We need a lever that turns a rod's pull into the rotation of a lifting shaft. Two of them stand side by side on the shaft and fork the rod's end; that makes 800 a year.

Take the shaft's axis as datum. The shaft is 25 mm in diameter and of weldable S355. A loose pin, 7.96 mm in diameter, passes through both levers, 36 mm from the datum, and carries the rod between them. The inner faces of the pair are 10.8 mm apart.

The rod pulls with 980 N, shared by the two, at 113 degrees to the lever at worst. The load comes on at every stroke, always in the same direction, over a swing of 15 degrees. The pair must stay in line, or the pin will jam. The air is dry and dusty.

Each lever takes 490 N, of which 450 N acts across it. That is little for steel, so a flat 3 mm piece of S235 is enough, laser cut and welded to the shaft.

The outline is two circles and their tangents: 35 mm round the shaft, which leaves about 5 mm of metal for the weld to sit on, and 18 mm round the pin. At 17.5 mm from the shaft's axis the lever is 27.5 mm wide, and bending gives 450 × 18.5 / (3 × 27.5² / 6) = 22 MPa. The pin presses on its hole with 490 / (8 × 3) = 20 MPa.

The shaft hole is 25.2 mm, so the lever slides to its place before welding. Welding can pull the pair out of line, so the pin holes are laser cut at 7.5 mm and reamed together to 8 mm afterwards. The model shows the finished hole, so the cutting file must be given the smaller one. Zinc plating comes last.

The model, in build123d:

```python
"""Drive lever."""

import functools
import math
from build123d import *

SHEET = 3
LEVER = 36
TIP_D = 18
WELD_PLAY = 0.2
PIN_D = 8
DRIVE_SHAFT_D = 25
DRIVE_BOSS_D = 35


def toward(point, length, angle):
    return (point[0] + length * math.cos(math.radians(angle)), point[1] + length * math.sin(math.radians(angle)))


def two_eyes(length, first_d, second_d):
    """The outline of a lever: two circles and their tangents."""
    a = math.degrees(math.acos((first_d - second_d) / 2 / length))
    first, second = toward((0, 0), first_d / 2, a), toward((length, 0), second_d / 2, a)
    with BuildSketch() as sketch:
        with BuildLine():
            Line((first[0], -first[1]), (second[0], -second[1]))
            ThreePointArc((second[0], -second[1]), (length + second_d / 2, 0), second)
            Line(second, first)
            ThreePointArc(first, (-first_d / 2, 0), (first[0], -first[1]))
        make_face()
    return sketch.sketch


def lever(length, first_d, second_d, first_hole, second_hole, t):
    with BuildPart() as part:
        with BuildSketch():
            add(two_eyes(length, first_d, second_d))
            Circle(first_hole / 2, mode=Mode.SUBTRACT)
            with Locations((length, 0)):
                Circle(second_hole / 2, mode=Mode.SUBTRACT)
        extrude(amount=t)
    return part.part


@functools.cache
def make_drive_lever():  # two of them fork the rod, and are reamed in line after welding
    return lever(LEVER, DRIVE_BOSS_D, TIP_D, DRIVE_SHAFT_D + WELD_PLAY, PIN_D, SHEET)


result = make_drive_lever()
```
